A sheet panel under a robot arm's roof needs holding up at the front, and a cable bundle on its way forward needs tying to something.

Heights are from the arm's underside, sideways distances from its centre line. The panel's underside is at 169.5; two M4 screws come down through it, 14 mm apart and 16 mm out. Two M4 posts end at 47, also 14 apart and directly beside them, but 42 mm out. Between, at a height of 50, lies a circuit board whose edge is 29 mm out. The bundle, 8 mm thick, passes at a height of 124, just inside the 30 mm line.

Someone pressing a button on the panel puts up to 40 N on this part. 3,000 a year.

The upper screws lie over the circuit board and the lower ones beside it, so a straight post will not do. A strip bent to a Z will: the foot stands on the posts outside the board, the leg rises 30 mm out, 1 mm clear of the board's edge, and the top turns inward under the panel.

It is 28 mm wide, laser cut from 2 mm DC01 and bent twice. The screws are offset by 26 mm, and the foot's two 4.5 mm holes leave 19 mm of the width there, so 40 N bends it by at most 40 × 26 / 12.7 mm³ = 82 MPa, under the 140 MPa at which the softest DC01 yields.

The top has two 5.4 mm holes for clinched M4 nuts, because nobody can hold a loose nut there once the panel is on. Two slots, 8 by 4 mm, above and below the 124 mm height leave a bar between them, round which a cable tie goes. Zinc plated.

The model, in build123d:

```python
"""Panel support. z = 0 is the panel's top face, 171.5 above the arm's underside; y = 0 is the arm's centre line."""

from build123d import *

CLEAR = {3: 3.4, 4: 4.5, 5: 5.5, 6: 6.6, 8: 9, 10: 10.5}
CLINCH_HOLE = 5.4
SHEET = 2  # panels; bent on a radius of one thickness
COVER_WALL = 2.5
ROOF_Z = 174
PANEL_Z = ROOF_Z - COVER_WALL
LEG_FOOT = 16
SUPPORT_X, SUPPORT_Y, SUPPORT_W, SUPPORT_TOP, SUPPORT_FOOT_Z = 60, 30, 28, 21, 47
SUPPORT_SCREWS, SUPPORT_FEET = ([(SUPPORT_X + i * 7, y) for i in (1, -1)] for y in (16, 42))
TIE_Z, TIE_SLOT, TIE_BAR = 124, (8, 4), 8


def moved(points, x, y=0):
    return [(px + x, py + y) for px, py in points]


CUT, ON_AXIS = Mode.SUBTRACT, [(0, 0)]
UP = (Align.CENTER, Align.CENTER, Align.MIN)


def rod(d, z0, z1, at=ON_AXIS, mode=Mode.ADD, plane=Plane.XY):
    with Locations(*[plane.location * Pos(x, y, min(z0, z1)) for x, y in at]):
        Cylinder(d / 2, abs(z1 - z0), align=UP, mode=mode)


def bore(d, z0, z1, at=ON_AXIS, plane=Plane.XY):
    rod(d, z0, z1, at, CUT, plane)


def block(length, width, z0, z1, at=ON_AXIS, mode=Mode.ADD):
    with Locations(*[(x, y, z0) for x, y in at]):
        Box(length, width, z1 - z0, align=UP, mode=mode)


def polygon(points):
    """A face through (x, y) or (x, y, corner radius)."""
    if sum(a[0] * b[1] - a[1] * b[0] for a, b in zip(points, [*points[1:], points[0]])) < 0:
        points = points[::-1]
    with BuildSketch() as face:
        Polygon(*[p[:2] for p in points], align=None)
        for x, y, radius in (p for p in points if len(p) == 3):
            fillet(face.vertices().sort_by_distance((x, y, 0))[0], radius)
    return face.sketch


def z_section(top, drop, foot):
    """A sheet from x = top to a leg behind x = 0, down by drop and on into a foot."""
    t = SHEET
    return polygon([(top, 0), (-t, 0, 2 * t), (-t, t - drop, t), (-t - foot, t - drop), (-t - foot, -drop), (0, -drop, 2 * t), (0, -t, t), (top, -t)])


TIE_SLOTS = [TIE_Z - PANEL_Z + side * (TIE_BAR + TIE_SLOT[1]) / 2 for side in (1, -1)]

drop = PANEL_Z - SHEET - SUPPORT_FOOT_Z
with BuildPart() as part:
    side = Plane((0, SUPPORT_Y, -SHEET), x_dir=(0, -1, 0), z_dir=(-1, 0, 0))
    extrude(side * z_section(SUPPORT_TOP, drop, LEG_FOOT), SUPPORT_W / 2, both=True)
    bore(CLINCH_HOLE, -2 * SHEET, 0, moved(SUPPORT_SCREWS, -SUPPORT_X))
    bore(CLEAR[4], -drop - SHEET, -drop, moved(SUPPORT_FEET, -SUPPORT_X))
    for z in TIE_SLOTS:
        block(TIE_SLOT[0], 4 * SHEET, z - TIE_SLOT[1] / 2, z + TIE_SLOT[1] / 2, [(0, SUPPORT_Y)], CUT)

result = part.part
```
